- Joins the ends of two neighbouring AA cells in a toy's battery bay.
- Datum: the bay's floor, midway between the two cells.
- The cells' axes are 7.5 mm to each side and 7.2 mm above the floor. A coil spring of 4.6 mm outer diameter is soldered on for one cell; the other cell's plus end touches directly.
- The bay's end wall stands behind. At its foot the 1.3 mm floor has two slots of 4.3 x 0.66 mm, centred 7.5 mm to each side. The space under the floor is free.
- Along the wall, the bay ends 15 mm to one side. On the other side, a plate of another polarity begins at 17.5 mm. The door is 15.7 mm above the floor.
- It carries up to 1.1 A and a few newtons from each cell, and must not corrode or come out when cells are changed.
- 200,000 a year.

At 200,000 a year this is a flat stamping from steel strip, DC01, nickel-plated so that it solders well and resists corrosion.

The plate is 25 x 12 mm and 0.46 mm thick. It reaches at least 4.8 mm from each cell's axis, enough to cover the plus pole and the spring, and stops 2.5 mm from the side of the bay and 5 mm from the next plate, so it cannot short. The end wall backs it, so the cells' push does not bend it.

Two legs, each 4 mm wide and 6.5 mm long, drop through the slots with 0.15 mm to spare at each edge. Behind the floor they are folded by 70 degrees around a 0.5 mm radius. The fold starts 0.35 mm inside the floor, which draws the plate down tight. This needs no screw, and the plate stays put when a cell is pulled out. The leg ends and plate corners are rounded by 1 mm, and each leg has a 1.5 mm hole.

The model, in OpenSCAD:

```openscad
// Contact bridge, drawn lying flat: x runs along the end wall, y up from the bay's floor, and z from the cells toward the wall.

$fn = 96;
eps = 0.01;

THIN_WALL = 1.3;
CELL_PITCH = 15;
CONTACT_T = 0.46;
CONTACT_W = 10;
CONTACT_H = 12;
CONTACT_LEG = [4, 6.5];
CONTACT_EYE_D = 1.5;
CONTACT_EYE_Y = 2 - CONTACT_LEG[1];
// of each leg, behind the floor of the bay
FOLD_Y = 0.35 - THIN_WALL;
FOLD_R = 0.5;
FOLD_ANGLE = 70;

FOLD_LENGTH = FOLD_ANGLE * PI / 180 * (FOLD_R + CONTACT_T / 2);
folded = true;
cells = 2;
width = CONTACT_W + (cells - 1) * CELL_PITCH;

module rounded_rectangle(size, r) {
    offset(r = r) offset(delta = -r) square(size, center = true);
}

module at_cells() {
    for (i = [0 : cells - 1])
        translate([(i - (cells - 1) / 2) * CELL_PITCH, 0]) children();
}

module outline() {
    difference() {
        union() {
            translate([0, CONTACT_H / 2]) rounded_rectangle([width, CONTACT_H], 1);
            at_cells()
                translate([0, 1 - CONTACT_LEG[1] / 2])
                    rounded_rectangle([CONTACT_LEG[0], CONTACT_LEG[1] + 2], 1);
        }
        at_cells() translate([0, CONTACT_EYE_Y]) circle(d = CONTACT_EYE_D);
    }
}

// everything in the outline's plane from y down past the ends of the legs
module below(y) {
    translate([-width / 2, y - CONTACT_LEG[1]]) square([width, CONTACT_LEG[1]]);
}

function arc(r, angles) = [for (a = angles) r * [-sin(a), cos(a)]];

// section of the fold about its axis, reaching eps into the plate and into the end of the leg
module fold_section() {
    steps = 24;
    outer = FOLD_R + CONTACT_T;
    along = eps * [-cos(FOLD_ANGLE), -sin(FOLD_ANGLE)];
    out = [for (i = [0 : steps]) FOLD_ANGLE * i / steps];
    back = [for (i = [0 : steps]) FOLD_ANGLE * (steps - i) / steps];
    polygon(concat(
        [[eps, FOLD_R], [eps, outer]],
        arc(outer, out),
        [arc(outer, [FOLD_ANGLE])[0] + along, arc(FOLD_R, [FOLD_ANGLE])[0] + along],
        arc(FOLD_R, back)
    ));
}

// where the fold takes the end of a leg
module fold_end() {
    translate([0, FOLD_Y, -FOLD_R])
        rotate([FOLD_ANGLE, 0, 0])
            translate([0, FOLD_LENGTH - FOLD_Y, FOLD_R])
                children();
}

if (folded) {
    union() {
        linear_extrude(CONTACT_T)
            difference() {
                outline();
                below(FOLD_Y);
            }
        at_cells()
            translate([0, FOLD_Y, -FOLD_R])
                rotate([90, 0, 90])
                    linear_extrude(CONTACT_LEG[0], center = true)
                        fold_section();
        fold_end()
            linear_extrude(CONTACT_T)
                intersection() {
                    outline();
                    below(FOLD_Y - FOLD_LENGTH);
                }
    }
} else {
    linear_extrude(CONTACT_T) outline();
}
```
